Two upright plates of a router carriage stand 16 mm apart, one on each side of the beam's front cover. This part joins them under the cover. Datum: the middle of the joint.

Both plates have 6.6 mm or M6 holes at x = 0 and ±42 mm, and 6 mm dowel holes at ±20 mm. The plates end 10 mm below this line; the cover's edge is 36 mm above it. A second joint, 170 mm higher, is screwed only.

The tool stands 176 mm ahead of the joint and may push up or down with 2,260 N. The front plate must not shift or turn against the rear one, even after the carriage has been taken apart. 100 a year.

The tool's push tilts the front plate with 2,260 N × 176 mm. Over the 170 mm to the upper joint, that makes about 2.3 kN of push or pull here. A plain bar takes it: 100 mm of 16 × 16 mm bright 6061-T6, sawn and drilled. The drawn faces set the 16 mm distance, so nothing is milled.

Three 6.6 mm holes pass M6 screws, which clamp both plates against the bar.

Two 6 mm dowel holes go right through. Even if the dowels took the whole 2,260 N in shear, they would see 40 MPa. They also fix the angle between the plates, which the screws' clearance would leave open. The holes are reamed through bar and plates together, and the three stay a set.

The bar's lower face stays 2 mm inside the plates' edges.

The part in build123d (millimetres):

```python
"""Lower link. x runs along the bar and y up, both from the joint's middle; z runs forward from the rear plate's face."""

from build123d import *

DOWEL_D = 6
LINK = 16
LINK_Z = (1256, 1426)
LOWER_LINK_X = (-42, 0, 42)
LOWER_LINK_L = 100
LINK_DOWEL_X = 20
SIDES = (1, -1)
CLEAR = {3: 3.4, 4: 4.5, 5: 5.5, 6: 6.6, 8: 9}
EX, EY, EZ = Vector(1, 0, 0), Vector(0, 1, 0), Vector(0, 0, 1)
ABOVE, BELOW = (Align.CENTER, Align.CENTER, Align.MIN), (Align.CENTER, Align.CENTER, Align.MAX)
CUT = Mode.SUBTRACT


def on(x=0, y=0, z=0, up=EZ, along=None):
    """A place whose own z points along up, and whose own x along along."""
    return Plane((x, y, z), x_dir=along or (EY if abs(up.X) > 0.9 else EX), z_dir=up).location


def drill(places, d, depth):
    with Locations(*places):
        Cylinder(d / 2, depth, align=BELOW, mode=CUT)


LINK_DOWELS = [(s * LINK_DOWEL_X, LINK_Z[0]) for s in SIDES]
holes = LOWER_LINK_X
length = LOWER_LINK_L
dowels = LINK_DOWELS

with BuildPart() as bar:
    Box(length, LINK, LINK, align=ABOVE)
    drill([on(x, 0, LINK) for x in holes], CLEAR[6], LINK)
    for x, _ in dowels:
        drill([on(x, 0, LINK)], DOWEL_D, LINK)

result = bar.part
```
